Two of these hold a drone's upper and lower decks apart at the nose, beyond the reach of the arm clamps. 200 are made a year. Datum: the centre of the post's lower face, z up.

- The decks' inner faces lie at z = 0 and z = 32 mm. Each has a 3.2 mm hole on the post's axis for an M3 screw, which reaches 6 mm into the post.
- The nose edge of the decks is 4 mm in front of the axis.
- A 19 mm wide camera sits between the two posts, whose axes are 30 mm apart.
- Load: if the payload hangs at the nose, each post takes half of 85 N, about 43 N, as pull.
- Outdoor use in dry weather; the post is in plain view.

The camera leaves 5.5 mm beside each post's axis and the deck edge 4 mm in front of it. A round post of 6 mm fits both and gives an M3 thread 1.5 mm of wall. It is turned from 6061-T6 bar, which needs no tooling at 200 a year, and anodised black.

Both ends are tapped 6.8 mm deep for the 6 mm of screw. The length is 32 mm, face to face.

Between the ends the post is turned down to 4.5 mm, which saves 0.7 g and gives the camera 3.25 mm on each side instead of 2.5. The weakest section is where the end of the thread runs into this waist: a ring of 4.5 mm outside and 3 mm inside, 8.8 mm2. There 43 N gives 5 MPa, far below the alloy's yield. Short tapers lead into the waist, and 0.3 mm chamfers break the end edges.

CAD program (OpenSCAD, mm):

```openscad
// Nose post.

$fn = 96;

DECK_GAP = 32;
M3 = 3;
M3_CORE = 2.5;
TAP_ROOM = 0.8;  // core hole under a blind thread
POST_D = 6;
POST_WAIST = 4.5;
POST_END_L = 5;
POST_TAPER = 0.75;
POST_EDGE = 0.3;
POST_THREAD = 6.8;
eps = 0.01;

// Radius and height, from the foot to the top.
function post_profile() =
    let (
        r = POST_D / 2,
        waist = POST_WAIST / 2,
        foot = [
            [r - POST_EDGE, 0],
            [r, POST_EDGE],
            [r, POST_END_L],
            [waist, POST_END_L + POST_TAPER]
        ]
    )
    concat(foot, [for (i = [len(foot) - 1 : -1 : 0]) [foot[i][0], DECK_GAP - foot[i][1]]]);

// Blind M3 thread, going up from z = 0.
module threaded_hole() {
    translate([0, 0, -eps])
        cylinder(d = M3, h = POST_THREAD + eps);
    cylinder(d = M3_CORE, h = POST_THREAD + TAP_ROOM);
}

module post() {
    difference() {
        rotate_extrude()
            polygon(concat([[0, 0]], post_profile(), [[0, DECK_GAP]]));
        threaded_hole();
        translate([0, 0, DECK_GAP])
            mirror([0, 0, 1])
                threaded_hole();
    }
}

post();
```
